- Job: ties the feet of five table trestles in a row, on one long side of a fabric-laying table.
- Trestle legs are 40 mm square. Measured from the outer face of the first leg, their centres lie at 20, 970, 2,170, 3,370 and 4,420 mm.
- Each leg offers one M8 thread in its outer face, 167 mm above the floor. The thread's lip stands 0.5 mm proud.
- Loads: up to 3 kN along the rail when the machine on the table hits its end buffers; 1,000 N downward anywhere when somebody stands on it.
- Hands and shins pass close by, so nothing sharp may face outward.
- Indoors, dry, with lint.
- 80 a year, for both sides of the table.

The foot load decides the section. At the middle of the longest bay, 1,000 N × 1,200 mm / 4 = 300 N·m. A 50 × 25 × 2 mm steel tube standing on edge has a modulus of 3,440 mm³ with its rounded corners, so it sees 87 MPa. The 3 kN push is far below the 41 kN at which a bay would buckle.

The tube is sawn to 4,440 mm, flush with the outer legs, and drilled in a jig. Each fixing has a 15 mm hole in the outer wall and a 9 mm hole in the inner one. The screw head passes inside and clamps only the wall against the leg, so the tube isn't crushed and no head sticks out.

The holes lie at mid-height, where bending stress is lowest and where one rail fits either side. Ends and open holes are broken by 0.3 mm. Three further holes, at 2,090, 2,240 and 2,320 mm, have no use in this joint.

The part in build123d (millimetres):

```python
"""Low rail.

It runs along Z from the outer face of the first leg; X points away from the legs, and Y is vertical.
TRESTLE_X and LOW_RAIL_SPARE_HOLES are measured from the centre of the fourth leg.
"""

from build123d import *

DOWN = (0, 0, -1)
FORE = (-1, 0, 0)
STANDING = (Align.CENTER, Align.CENTER, Align.MIN)
CLEAR = {3: 3.4, 4: 4.5, 5: 5.5, 6: 6.6, 8: 9, 10: 11}  # ISO 273 medium
ACCESS = {6: 13, 8: 15, 10: 19}  # holes that pass a cap screw's head into a hollow section
EDGE_BREAK = 0.3  # on the sawn ends and the open holes, where a hand may meet them
MODULE = 1200
TRESTLE_X = (-3350, -2 * MODULE, -MODULE, 0, 1050)
LEG = 40
LEG_WALL = 2
LOW_RAIL_W = 25
LOW_RAIL_H = 50
LOW_RAIL_SPARE_HOLES = (-1280, -1130, -1050)


def break_rim(plate, edge, windows=False):
    """Chamfers the outline, and if asked the windows, on both sides of the plate or both ends of the section that is being built."""
    rims = [wire for face in plate.faces().filter_by(Plane.XY) for wire in (face.wires() if windows else [face.outer_wire()])]
    if edge:
        chamfer([e for wire in rims for e in wire.edges() if not e.is_closed], edge)


def holes(places, d, depth, way=DOWN):
    with Locations(*[Plane(p, z_dir=way) for p in places]):
        Cylinder(d / 2, depth, align=STANDING, mode=Mode.SUBTRACT)


def break_mouths(places, d, way):
    """A light countersink on holes that stay open."""
    with Locations(*[Plane(p, z_dir=way) for p in places]):
        Cone(d / 2 + EDGE_BREAK, d / 2 - EDGE_BREAK, 2 * EDGE_BREAK, align=STANDING, mode=Mode.SUBTRACT)


def box_tube(w, h, wall, length, centred=False):
    with BuildPart() as tube:
        with BuildSketch():
            RectangleRounded(w, h, 1.5 * wall)
            RectangleRounded(w - 2 * wall, h - 2 * wall, 0.5 * wall, mode=Mode.SUBTRACT)
        extrude(amount=length / 2 if centred else length, both=centred)
    return tube.part


with BuildPart() as rail:
    add(box_tube(LOW_RAIL_W, LOW_RAIL_H, LEG_WALL, TRESTLE_X[-1] - TRESTLE_X[0] + LEG))
    break_rim(rail, EDGE_BREAK, windows=True)
    mouths = [(LOW_RAIL_W / 2, 0, x - TRESTLE_X[0] + LEG / 2) for x in TRESTLE_X + LOW_RAIL_SPARE_HOLES]
    for d, depth in ((ACCESS[8], LEG_WALL), (CLEAR[8], LOW_RAIL_W)):
        holes(mouths, d, depth, FORE)
    break_mouths(mouths, ACCESS[8], FORE)

result = rail.part
```
